A chromed push rod, 74.94 mm in diameter, slides 400 mm in and out of an electric cylinder at up to 250 mm/s, and this bush guides it at the front end. It sits in a steel head with an 82 mm bore, 64 mm deep, that ends at a shoulder with a 77 mm opening. A scraper ahead of it keeps out dirt, but no grease point reaches it. The rod's load acts along its axis, so the bush takes only its weight and small side forces. Yearly need: 600.

With no grease point, the bush has to bring its own lubricant. It is turned from porous sintered bronze filled with oil for life.

The outside is 82.09 mm, a press fit of 0.09 mm in the head's bore, so it needs no other fixing. Pressing closes the bore by about 0.06 mm. It is therefore turned to 75.1 mm, and ends near 75.04 mm, which leaves 0.1 mm of play on the rod.

It uses the seat's full 64 mm, as a long bush lets the rod tip less within that play. The wall is about 3.5 mm. Chamfers of 0.8 mm at both ends lead it into the head and the rod into the bush.

CAD program (build123d, mm):

```python
"""Guide bush. Porous bronze, filled with oil for its life."""

import math
from build123d import *

BUSH_PRESS = 0.09
EDGE = 0.5
BUSH_OD, BUSH_L = 82, 64
BUSH_BORE = 75.1


def outline(profile):
    """The corners (radius, z, radius of the arc that ends there) of a turned profile.
    It is given anticlockwise as (diameter, z), with a third size for a chamfer or, if negative, a fillet; or (diameter, z, 0, radius) to end an arc."""
    points, out = [Vector(p[0] / 2, p[1]) for p in profile], []
    for k, (p, given) in enumerate(zip(points, profile)):
        edge, arc = (*given[2:], 0, 0)[:2]
        if not edge:
            out.append((p.X, p.Y, arc))
            continue
        back, on = (points[k - 1] - p).normalized(), (points[(k + 1) % len(points)] - p).normalized()
        a, b = p + back * abs(edge), p + on * abs(edge)
        out += [(a.X, a.Y, 0), (b.X, b.Y, math.copysign(edge, on.cross(back).Z) if edge < 0 else 0)]
    return out


def section(profile):
    """The sketch of a turned profile, to be revolved about Z."""
    corners = outline(profile)
    with BuildSketch(Plane.XZ) as sketch:
        with BuildLine():
            for a, b in zip(corners[-1:] + corners, corners):
                RadiusArc(a[:2], b[:2], -b[2]) if b[2] else Line(a[:2], b[:2])
        make_face()
    return sketch.sketch


def sleeve(outer, inner, length, edge=EDGE):
    return [(inner, 0, edge), (outer, 0, edge), (outer, length, edge), (inner, length, edge)]


GUIDE_BUSH = sleeve(BUSH_OD + BUSH_PRESS, BUSH_BORE, BUSH_L, 0.8)

with BuildPart() as bush:
    revolve(section(GUIDE_BUSH), axis=Axis.Z)

result = bush.part
```
